Job: one blade of a two-blade folding propeller that turns anticlockwise seen from above. Four of these per aircraft, 240,000 a year.

The blade swings freely on a 3.5 mm post, 4 mm from the rotor's axis, in a gap 2.7 mm high between hub and cap. It folds by up to 88° and is flung out by its own weight in flight. The next rotor, of the same size, has its axis 207 mm away, and at least 10 mm must stay between the two discs.

Each rotor lifts 1.43 N in hover at about 5,700 rpm, and 3.0 N at up to 8,500 rpm. Torque at full lift should stay within 0.04 N m. On the rear rotors the blade passes over a fuselage shoulder that begins 85 mm from the axis, with its top 2.65 mm below the blade root's underside.

It meets grass, sun and 0 to 40 °C, and both blades of a rotor must match in weight.

Centrifugal pull decides the material. The blade weighs about 2.5 g with its centre 45 mm out. At 8,500 rpm (890 rad/s) it pulls 0.0025 x 0.045 x 890² = 89 N. Glass-filled nylon carries this and moulds the twisted shape in one shot, the same each time.

The root is an eye of 7.4 mm with a 3.7 mm hole, 2.6 mm high. Beside the hole 2 x 1.85 x 2.6 = 9.6 mm² remain, so the mean stress is 9.3 MPa. The gap leaves 0.1 mm for free swing.

The blade reaches 97 mm radius, which leaves 13 mm between the discs, since a larger disc needs less power for the same lift. The chord is widest, 22.7 mm, at 34 mm radius. Pitch falls from 23° near the root to 9° at the tip, as the speed rises outward. Thickness tapers from 2.2 to 1 mm, which keeps weight off the tip.

The blade rises 4.6 mm to its tip. Over the shoulder's edge that gives about 6 mm of air.

CAD program (CadQuery, mm):

```python
"""Blade B. The origin is on the post's axis, at the root's underside; the rotor's axis is at x = -4, and radii count from there."""

import math
import cadquery as cq

HUB_POST = 3.5
BLADE_PIVOT = 4
ROTOR_R = 97
ROOT_D = 7.4
ROOT_HIGH = 2.6
BLADE_ROWS = [(6, 2.9, -2.9, 0, 2.2, 0), (9, 3, -3.1, 4, 2.2, 0), (14, 3.8, -4.4, 14, 2.1, 0.3), (22, 6.5, -9, 23, 1.9, 0.8), (34, 8.6, -12.6, 21, 1.7, 1.4),
              (50, 8.4, -11.6, 16, 1.5, 2.2), (68, 6.6, -9, 12, 1.3, 3.1), (85, 3.8, -6.8, 10, 1.2, 4), (93, 1.2, -5.8, 9, 1.1, 4.4), (ROTOR_R, -1.8, -5, 9, 1, 4.6)]
BLADE_EDGE = 0.85


def blade_station(row, sense):
    """Leading edge, middle of the camber line and trailing edge at one radius."""
    r, lead, trail, pitch, thick, rise = row
    slope, z = math.tan(math.radians(pitch)), ROOT_HIGH / 2 + rise
    camber, middle = 0.04 * (lead - trail) * min(pitch / 10, 1), (lead + trail) / 2
    return [(sense * y, z + slope * y + up) for y, up in ((lead, 0), (middle, camber), (trail, 0))]


sense = 1

edge, sections = BLADE_EDGE / 2, []
for row in BLADE_ROWS:
    (lead_y, lead_z), (middle_y, middle_z), (trail_y, trail_z) = blade_station(row, sense)
    half = row[4] / 2
    sections.append(
        cq.Workplane("YZ", origin=(row[0] - BLADE_PIVOT, 0, 0))
        .moveTo(lead_y, lead_z + edge)
        .threePointArc((middle_y, middle_z + half), (trail_y, trail_z + edge))
        .lineTo(trail_y, trail_z - edge)
        .threePointArc((middle_y, middle_z - half), (lead_y, lead_z - edge))
        .close()
        .val()
    )

blade = cq.Workplane(obj=cq.Solid.makeLoft(sections))
root = cq.Workplane("XY").circle(ROOT_D / 2).extrude(ROOT_HIGH)
post_hole = cq.Workplane("XY").circle((HUB_POST + 0.2) / 2).extrude(ROOT_HIGH)

result = blade.union(root).cut(post_hole)
```
